This is the cylinder housing of a small air gripper on a moulding robot. Positions are from its rear face, on the bore axis.

- Piston: 16 mm bore. Its guide band and seal sweep from 20.2 to 41.2 mm. The seal is 16.3 mm across when free and goes in from the rear.
- Rear cap: 18.8 mm flange from 2.5 to 4.5 mm, then a 16.92 mm spigot to 16 mm. A 19 x 1 mm internal circlip holds it against 136 N.
- Front cover: seats at 67 mm; its 16.92 mm spigot reaches back to 51 mm. Two M3 x 12 screws, 29 mm apart, enter 6 mm.
- O-rings: one of 14.5 x 1.5 mm on each spigot, at 12.5 and 54.5 mm, seals against the housing. On its spigot it is 17.6 mm across before it goes in.
- Air: 6 bar through an M5 fitting to each chamber.
- Robot bracket: four M4, 31.5 x 16 mm, from either broad face; or two M4, 29 mm apart, in the rear.
- Round 4 mm magnetic switches, adjustable along the stroke.
- At most 32 mm thick; damp air.
- 3,000 a year.

The switches need grooves along the whole stroke, so the section is extruded in 6063: 38 x 23 mm, with two 4.2 mm C-slots in each broad face. At 3,000 a year this saves milling the outside.

The 16 mm barrel runs from 20 to 47 mm, honed and hard anodised for the seal. Both ends open to 17 mm through 30 degree cones. The M5 ports, at 17.5 and 49.5 mm, enter these wider seats through 2 mm drillings, so the 16.3 mm seal passes the rear one without touching it.

The rear recess is 19 mm across and 4.6 mm deep, with a 20 mm circlip groove. That leaves 1.5 mm of wall at the broad faces, enough for a 136 N cap load.

The M4 bracket holes go right through and are tapped 8 mm from each face. Each narrow face has a channel 0.5 mm deep. Where the threads run behind it, the wall is only 0.75 mm.

The part in build123d (millimetres):

```python
"""Body."""

from math import radians, tan
from build123d import *

PITCH = {3: 0.5, 4: 0.7, 5: 0.8, 6: 1.0}
DRILL_POINT = 140
MOUTH = 0.3  # chamfer at tapped and reamed mouths
BODY_W, BODY_T, BODY_L, BODY_R = 38, 23, 67, 1
BORE = 16
BARREL_Z = (20, 47)  # the honed length of the bore
SEAT_D = 17  # both ends of the bore: the ports open here, where the piston's seal passes without touching
SEAL_LEAD, SEAL_LEAD_ANGLE = 1, 30  # cones into the seats and into the barrel
CHANNEL_W, CHANNEL_DEPTH = 10, 0.5  # along each narrow face
SLOT_SPAN, SLOT_MOUTH = 21.5, 3
SLOT_D, SLOT_SUNK = 4.2, 2.8  # C-slot for round 4 mm cylinder switches, its inside
PORT_M, PORT_DEPTH, PORT_Z = 5, 5.5, (17.5, 49.5)  # ISO 16030 M5 ports: close, open
PORT_DRILL = 2
MOUNT_M, MOUNT_SPAN, MOUNT_Z, MOUNT_MOUTH = 4, 31.5, (25, 41), 0.5
MOUNT_DEPTH = 8  # tapped from both faces
END_SPAN = 29  # tapped holes in both end faces
REAR_M, REAR_DEPTH = 4, 8
TIE_M = 3
TIE_DEPTH = 7.5
RECESS_D, RECESS_DEPTH = 19, 4.6  # for the flange of the rear cap
CIRCLIP_D = 20
CIRCLIP_GROOVE = 1.1
CIRCLIP_Z = 1.5
PORT_X = -BODY_W / 2 + CHANNEL_DEPTH
BARREL_LEAD = (SEAT_D - BORE) / 2 / tan(radians(SEAL_LEAD_ANGLE))
END_SPOTS = [(-END_SPAN / 2, 0), (END_SPAN / 2, 0)]
UP = (Align.CENTER, Align.CENTER, Align.MIN)
DOWN = (Align.CENTER, Align.CENTER, Align.MAX)


def tap_drill(m):
    return round(m - PITCH[m], 1)


def drill_depth(m, depth):
    """A blind hole is drilled three pitches deeper than its thread."""
    return depth + 3 * PITCH[m]


def drill_tip(d):
    return d / 2 / tan(radians(DRILL_POINT / 2))


def half_section(*corners):
    """Half the section of a round piece about z, from corners (radius, z)."""
    with BuildSketch(Plane.XZ) as section:
        Polygon(*corners, align=None)
    return section.sketch


def blind_thread(m, depth):
    """The room of a tapped blind hole, from z = 0 down."""
    core, floor = tap_drill(m), -drill_depth(m, depth)
    with BuildPart() as hole:
        revolve(half_section((0, 0), (0, floor - drill_tip(core)), (core / 2, floor), (core / 2, -depth),
                             (m / 2, -depth), (m / 2, -MOUTH), (m / 2 + MOUTH, 0)), Axis.Z)
    return hole.part


def body_profile():
    """The extruded section: a channel in each narrow face, two switch slots in each broad one."""
    with BuildSketch() as profile:
        RectangleRounded(BODY_W, BODY_T, BODY_R)
        with GridLocations(BODY_W, 0, 2, 1):
            Rectangle(2 * CHANNEL_DEPTH, CHANNEL_W, mode=Mode.SUBTRACT)
        with GridLocations(SLOT_SPAN, BODY_T - 2 * SLOT_SUNK, 2, 2):
            Circle(SLOT_D / 2, mode=Mode.SUBTRACT)
        with GridLocations(SLOT_SPAN, BODY_T, 2, 2):
            Rectangle(SLOT_MOUTH, 2 * SLOT_SUNK, mode=Mode.SUBTRACT)
    return profile.sketch


rear_hole, tie_hole, port = blind_thread(REAR_M, REAR_DEPTH), blind_thread(TIE_M, TIE_DEPTH), blind_thread(PORT_M, PORT_DEPTH)
bore, seat, recess, (low, high) = BORE / 2, SEAT_D / 2, RECESS_D / 2, BARREL_Z
lead = seat + SEAL_LEAD * tan(radians(SEAL_LEAD_ANGLE))
with BuildPart() as body:
    extrude(body_profile(), BODY_L)
    # Barrel between the seats of cap and cover, their lead-ins, recess and circlip groove
    revolve(half_section((0, 0), (recess + MOUTH, 0), (recess, MOUTH), (recess, RECESS_DEPTH), (lead, RECESS_DEPTH),
                         (seat, RECESS_DEPTH + SEAL_LEAD), (seat, low - BARREL_LEAD), (bore, low), (bore, high),
                         (seat, high + BARREL_LEAD), (seat, BODY_L - SEAL_LEAD), (lead, BODY_L), (0, BODY_L)),
            Axis.Z, mode=Mode.SUBTRACT)
    with Locations((0, 0, CIRCLIP_Z)):
        Cylinder(CIRCLIP_D / 2, CIRCLIP_GROOVE, align=UP, mode=Mode.SUBTRACT)
    # Tapped holes in the end faces
    with Locations(Rot(180, 0, 0)), Locations(*END_SPOTS):
        add(rear_hole, mode=Mode.SUBTRACT)
    with Locations((0, 0, BODY_L)), Locations(*END_SPOTS):
        add(tie_hole, mode=Mode.SUBTRACT)
    # Ports, each with a drilling into its chamber
    with Locations(*[Pos(PORT_X, 0, z) * Rot(0, -90, 0) for z in PORT_Z]):
        add(port, mode=Mode.SUBTRACT)
        Cylinder(PORT_DRILL / 2, -PORT_X, align=DOWN, mode=Mode.SUBTRACT)
    # Mounting holes
    with PolarLocations(0, 2), Locations(Plane.XZ.offset(BODY_T / 2)):
        with Locations(*[(side * MOUNT_SPAN / 2, z) for side in (-1, 1) for z in MOUNT_Z]):
            Hole(tap_drill(MOUNT_M) / 2)
            CounterSinkHole(MOUNT_M / 2, MOUNT_M / 2 + MOUNT_MOUTH, MOUNT_DEPTH, 90)

result = body.part
```
